Inside a robot's turret, a cable bundle comes up through the floor on the turning axis and must be tied there. Below the tie it twists 165° each way; above it, nothing moves. Design the support for that tie.

Datum: the axis, at the floor's milled seat. The floor has a 48 mm hole round the axis, and a plastic tube 36.6 mm across stands 4 mm out of it. The bundle is about 18 mm thick, and its middle should be held at x 3, z 55. Two M4 threads are in the seat at x 37, y ±7. A motor takes up everything beyond x −25, and filler plugs sit at x 32, y ±50. The pull is only that of the cables. The room is dry and closed. Yearly need: 1,500.

The load is light, so a strip of 2 mm DC01 steel, 24 mm wide, is enough. It is laser cut with its two 4.5 mm holes, bent three times and zinc plated.

The foot lies on the seat away from the motor and reaches out to x 44. The upright's inner face is at x 25, just outside the 48 mm hole, so the twisting wires have room as they come up. Only near the top does the strip lean in, by 13 mm over a rise of 10 mm. It ends in a short upright tongue with its face at x 12. That is 9 mm from the bundle's middle, so an 18 mm bundle lies against it. The tongue ends at z 64, which leaves metal above and below a tie at z 55.

The part in CadQuery (millimetres):

```python
"""Turret tie bracket."""

import cadquery as cq

CLEAR = {3: 3.4, 4: 4.5, 5: 5.5, 6: 6.6, 8: 9, 10: 11, 12: 13.5, 14: 15.5}

# bent sheet: its middle line (x, z), inner radius t
path = [(44, 1), (26, 1), (26, 41), (13, 51), (13, 64)]
width = 24
t = 2
TURRET_TIE_TAPS = [(37, -7), (37, 7)]
TAP_SIZE = 4


def strip_section(path, t):
    """The side view of bent sheet: its sharp outline, and the radius at each bend's corners."""
    path = [cq.Vector(x, z, 0) for x, z in path]
    normals = [cq.Vector(0, 0, 1).cross(b - a).normalized() for a, b in zip(path, path[1:])]
    left, right, bends = [], [], []
    for p, m, n in zip(path, [normals[0], *normals], [*normals, normals[-1]]):
        mitre = (m + n) * (t / 2 / (1 + m.dot(n)))
        a, b = p + mitre, p - mitre
        left.append((a.x, a.y))
        right.append((b.x, b.y))
        turn = m.cross(n).z
        if abs(turn) > 1e-6:
            inner, outer = (left[-1], right[-1]) if turn > 0 else (right[-1], left[-1])
            bends += [(inner, t), (outer, 2 * t)]
    return left + right[::-1], bends


outline, bends = strip_section(path, t)
part = cq.Workplane("XZ").polyline(outline).close().extrude(width / 2, both=True)
for (x, z), radius in bends:
    part = part.edges("|Y").edges(cq.selectors.NearestToPointSelector((x, 0, z))).fillet(radius)

# The holes in a sheet that is screwed down on these threads.
holes = cq.Workplane("XY").pushPoints(TURRET_TIE_TAPS).circle(CLEAR[TAP_SIZE] / 2).extrude(t)

result = part.cut(holes)
```
